The rear idler of a tracked carrier sits on a steel slider that telescopes in the open end of a side beam. With the idler right out, the slider pries at the beam's mouth. This part must keep the mouth in shape.

Datum: the beam's centre line at its open end.
- Beam: hot-finished steel tube (EN 10210), 80 mm high and 50 mm wide outside, 5 mm wall, outside corners of 8 mm.
- Slider: fills the inside and must move freely.
- Load: up to 25 kN upward on the tube's roof at the mouth, when the idler catches one side's whole weight.
- Room: wheel rims turn 38 mm to each side of the centre line; other brackets stand on the beam from 19 mm ahead of its end; the track's guide teeth pass at least 35 mm above the beam there.
- Needed: 200 a year, for wet and muddy work.

The tube's wall is only 5 mm thick, so the mouth needs a stiff frame outside it, where the slider isn't obstructed. I cut a closed ring from 12 mm S355 plate by laser and weld it round the tube's end. It stays clear of the brackets ahead.

The opening is 81.2 × 51.2 mm, which leaves 0.6 mm a side on a tube of exact size. Hot-finished tube may be 0.8 mm over on its height, and with only 0.3 mm a side the ring wouldn't go on. Outside it measures 126 × 66 mm. The width is set by the wheels: 33 mm from the centre leaves 5 mm to each rim. Upward there is more room, so the top and bottom limbs are 22.4 mm deep, as these are the ones that bend.

The two side limbs hold the roof down in tension. Even without the tube's help, 25 kN over 2 × 7.4 × 12 mm is 141 MPa.

The top limb fares worse, as it bends between them. With 25 kN spread over 40 mm of its 58.6 mm span it takes 241 N m. That is 240 MPa in a section of 12 × 22.4 mm, without the tube's help, and S355 yields at 355 MPa. A ring only 104 mm high would be too weak: its top limb, 11.4 mm deep, would bear 930 MPa, and still 450 MPa if the tube's roof were welded to it as one piece 16.4 mm deep. At 126 mm the guide teeth pass 12 mm above the ring. The bending at the corners is to be tested on the first frame.

The part in FreeCAD (millimetres):

```python
"""Beam collar. Fits round the beam and is welded round its open end, so that the idler's slider can't lever it open.

Drawn lying flat: x points up, and z runs ahead from the beam's end.
"""

import FreeCAD as App
import Part
from FreeCAD import Vector

TUBE_W = 50
BEAM_R = 8
BEAM_H = 80
BEAM_COLLAR, BEAM_COLLAR_T, BEAM_COLLAR_GAP = (126, 66, 12), 12, 0.6  # height, width and corner radius


def rounded_block(length, width, radius, height):
    block = Part.makeBox(length, width, height, Vector(-length / 2, -width / 2, 0))
    corners = [e for e in block.Edges if e.BoundBox.ZLength > height / 2]
    return block.makeFillet(radius, corners)


collar = rounded_block(*BEAM_COLLAR, BEAM_COLLAR_T)
opening = rounded_block(BEAM_H + 2 * BEAM_COLLAR_GAP, TUBE_W + 2 * BEAM_COLLAR_GAP, BEAM_R + BEAM_COLLAR_GAP, BEAM_COLLAR_T)

result = collar.cut(opening)
Part.show(result)
```
